The welding torch hangs beside the robot's tool axis. Design the arm that carries it from the collision switch.

Datum is the switch's end face and axis. The switch has a 25 mm spigot, 3.5 mm high, four M5 threads on a 44 mm circle (at 0, 90, 180 and 270° from X), and a hole for a 4 mm dowel on a 50 mm circle at 22.5°.

The torch handle is 38 mm in diameter, parallel to the tool axis at X 0, Y 85. Its collar ends level with the switch face; beyond that, 56 mm of handle is free. A key slot in the handle, 4 mm wide and deep, faces the switch axis 11 mm past the collar.

A new torch must land in the same place. Peak twisting torque is 23 N·m. Spatter; 2,000 a year.

Position matters more than strength here. At 85 mm, 23 N·m is only 270 N at the torch. The holder is 6061-T6, milled from a 22 mm thick block, which allows all seats to be cut accurately.

On the switch side, a 25 mm pilot, 4 mm deep, centres it and a 4 mm dowel sets its angle. Four screws lie sunk 6 mm in the outer face.

The far end is half a cradle of 38 mm bore that ends 1 mm short of the handle's axis, so that a separate cap can squeeze the handle. Two M5 threads at X ±25 take that cap's screws, with about 3.5 mm of metal on either side.

The handle's collar bears on the switch-side face and sets the torch endways. A 4 mm pin hole in the middle of the cradle, 11 mm from that face, holds the key pin that sets its rotation.

CAD program (FreeCAD, mm):

```python
"""Torch holder."""

import FreeCAD as App
import Part
from FreeCAD import Vector
from math import acos, atan2, cos, dist, pi, radians, sin


def ring(circle, count, first=0, centre=(0, 0)):
    """Points evenly spaced on a pitch circle."""
    turns = [radians(first + 360 * k / count) for k in range(count)]
    return tuple((centre[0] + circle / 2 * cos(a), centre[1] + circle / 2 * sin(a)) for a in turns)


LEAD = 0.5
PITCH = {5: 0.8}
DOWEL = 4
DOWEL_DEPTH = 6
HOLDER_T = 22
TORCH_OFFSET = 85
HANDLE_D = 38
CLAMP_GAP = 1
CLAMP_HALF = 31
HOLDER_SCREWS = ring(44, 4)
CLAMP_SCREWS = [(-25, HOLDER_T / 2), (25, HOLDER_T / 2)]
HOLDER_PILOT = 25
HOLDER_DOWEL = ring(50, 1, 22.5)
TORCH_PIN_DEPTH = 8.5


def band(circles):
    """The outline that a taut band takes round circles (u, v, radius), listed anticlockwise."""
    pairs = list(zip(circles, circles[1:] + circles[:1]))
    on = lambda c, a: Vector(c[0] + c[2] * cos(a), c[1] + c[2] * sin(a), 0)
    normals = [atan2(b[1] - a[1], b[0] - a[0]) - acos((a[2] - b[2]) / dist(a[:2], b[:2])) for a, b in pairs]
    edges = []
    for k, (a, b) in enumerate(pairs):
        before, after = normals[k - 1], normals[k]
        middle = before + (after - before) % (2 * pi) / 2
        edges.append(Part.Arc(on(a, before), on(a, middle), on(a, after)).toShape())
        edges.append(Part.LineSegment(on(a, after), on(b, after)).toShape())
    return Part.Face(Part.Wire(edges))


def spun(points, start=Vector(0, 0, 0), way=Vector(0, 0, 1)):
    """A full body of revolution through (diameter, place on the axis)."""
    half = [Vector(d / 2, 0, z) for d, z in points]
    body = Part.Face(Part.makePolygon(half + half[:1])).revolve(Vector(0, 0, 0), Vector(0, 0, 1), 360)
    body.Placement = App.Placement(start, App.Rotation(Vector(0, 0, 1), way))
    return body


def blind_hole(d, depth, drill, drill_depth, start, way):
    """A reamed or tapped hole, with the deeper drill that opens it."""
    tip = drill_depth + 0.3 * drill
    return spun([(0, 0), (d, 0), (d, depth), (drill, depth), (drill, drill_depth), (0, tip)], start, way)


def reamed(d, depth, start, way):
    return blind_hole(d, depth, d - 0.2, depth + 1, start, way)


def tapped(d, depth, start, way):
    pitch = PITCH[d]
    return blind_hole(d, depth, d - pitch, depth + 2.5 * pitch, start, way)


split = TORCH_OFFSET - CLAMP_GAP
outline = band([(0, 0, 30), (CLAMP_HALF - 2, split - 2, 2), (2 - CLAMP_HALF, split - 2, 2)])
holder = outline.extrude(Vector(0, 0, HOLDER_T))

up, inward = Vector(0, 0, 1), Vector(0, -1, 0)
cuts = [
    # torch handle
    Part.makeCylinder(HANDLE_D / 2, HOLDER_T + 2, Vector(0, TORCH_OFFSET, -1)),
    # switch pilot
    spun([(0, 0), (HOLDER_PILOT + 2 * LEAD, 0), (HOLDER_PILOT, LEAD), (HOLDER_PILOT, 4), (0, 4)]),
]
# switch dowel
cuts += [reamed(DOWEL, DOWEL_DEPTH, Vector(x, y, 0), up) for x, y in HOLDER_DOWEL]
# torch pin
pin_start = Vector(0, TORCH_OFFSET - HANDLE_D / 2 + LEAD, HOLDER_T / 2)
cuts.append(reamed(DOWEL, TORCH_PIN_DEPTH + LEAD, pin_start, inward))
# head seats and screws
for x, y in HOLDER_SCREWS:
    cuts.append(Part.makeCylinder(10 / 2, 6 + 1, Vector(x, y, HOLDER_T - 6)))
    cuts.append(Part.makeCylinder(5.5 / 2, HOLDER_T, Vector(x, y, -1)))
# clamp screws
cuts += [tapped(5, 9, Vector(x, split, z), inward) for x, z in CLAMP_SCREWS]

for tool in cuts:
    holder = holder.cut(tool)

result = holder
Part.show(result)
```
